- Clamps the outer ring of a crossed roller bearing into a robot's wrist, and holds the grease seal of the flange that turns inside it.
- Datum: the bearing's underside. The bearing is 65 mm across and stands 2.05 mm out of its housing. Its outer ring begins at 52.5 mm diameter; the inner one turns.
- Housing: 83 mm across, with 16 M3 tapped holes on a 75 mm circle.
- An O-ring, 65 mm inside and 1.5 mm thick, lies round the bearing in a rebate of the housing's face, 69.2 mm across and 1.2 mm deep. This part must close the rebate, to keep the grease in.
- Seal: for a 48 mm shaft, 56 mm outside, 4 mm wide. It must be concentric with the bearing.
- The turning flange, 83 mm across, begins 6.5 mm below the datum. Nothing may touch it, screw heads included.
- A 4 mm gauge pin comes up through that flange on the 75 mm circle to mark the axis's zero.
- It carries a 98 N hanging load with a moment of 10 N m. Yearly need: 300.

Height decides this part. M3 heads are 3 mm high and the flange turns 6.5 mm below the bearing, so the ring reaches only 3 mm below the bearing where they sit. That leaves 0.5 mm. With its rim the ring is 5 mm thick under the heads, and 3 mm at its thinnest, just inside them. Steel C45 stays stiff at that thickness, and 16 screws about 15 mm apart press it down evenly.

The ring centres on the bearing itself. A rim 2 mm high fits round the part that stands out of the housing. As the bearing stands out 2.05 mm, the ring bears on it first and a 0.05 mm gap is left to the housing, so the screws really clamp the bearing. The rim's flat top closes the O-ring's rebate and squeezes the O-ring from 1.5 to 1.25 mm, so no grease leaves through that gap.

Further in, clear of the screws, the ring is 5 mm thick and holds the seal in a 56 mm bore. That bore also stays clear of the bearing's turning inner ring. One 4 mm hole between two screws takes the gauge pin. The ring is turned from tube, drilled, and painted on its outer edge and underside only. The seal's bore, the gauge hole and the whole upper side are masked: the rim has just 0.02 mm of play on the bearing's diameter, and paint would fill that and the 0.05 mm gap. The screw heads' seats on the underside are masked too: paint creeps under a head, and screws this short stretch only about 0.03 mm, so they would lose their grip on the bearing.

The model, in CadQuery:

```python
"""Bearing ring. Centred on the crossed roller bearing's outer ring, which it clamps; it holds the flange's seal."""

import cadquery as cq

GAUGE = 4
SLIP = 0.04  # half of it is the rim's play on the bearing's diameter
CLEAR = {3: 3.4, 4: 4.5, 5: 5.5, 6: 6.6, 8: 9, 10: 11, 12: 13.5, 14: 15.5}

J4_BODY = 83
ROLLER_OUTER = 65
RING_THICK, RING_PILOT, RING_CIRCLE, RING_SCREWS = 3, 2, 75, 16  # the bearing stands out of the housing and centres the ring
J4_GAUGE = 180 + 180 / RING_SCREWS  # through the flange, into the ring between two screws
J4_SEAL = (48, 56, 4)

RING_SECTION = [
    (J4_SEAL[1] / 2, -J4_SEAL[2] - 1),
    (ROLLER_OUTER / 2, -J4_SEAL[2] - 1),
    (ROLLER_OUTER / 2, -RING_THICK),
    (J4_BODY / 2, -RING_THICK),
    (J4_BODY / 2, RING_PILOT),
    (ROLLER_OUTER / 2 + SLIP / 4, RING_PILOT),
    (ROLLER_OUTER / 2 + SLIP / 4, 0),
    (J4_SEAL[1] / 2, 0),
]


def inner_corner(edge):
    """The two corners at the bearing's diameter that stay sharp."""
    return abs(edge.radius() - ROLLER_OUTER / 2) < SLIP and -RING_THICK - 0.1 < edge.Center().z < 0.1


ring = (
    cq.Workplane("XZ")
    .polyline(RING_SECTION)
    .close()
    .revolve(360, (0, 0, 0), (0, 1, 0))
    .edges("%CIRCLE")
    .filter(lambda e: not inner_corner(e))
    .chamfer(0.3)
)

holes = (
    cq.Workplane("XY", origin=(0, 0, RING_PILOT))
    .polarArray(RING_CIRCLE / 2, 0, 360, RING_SCREWS)
    .circle(CLEAR[3] / 2)
    .extrude(-(RING_THICK + RING_PILOT))
)
gauge_hole = (
    cq.Workplane("XY", origin=(0, 0, RING_PILOT))
    .polarArray(RING_CIRCLE / 2, J4_GAUGE, 360, 1)
    .circle(GAUGE / 2)
    .extrude(-(RING_THICK + RING_PILOT))
)

result = ring.cut(holes).cut(gauge_hole)
```
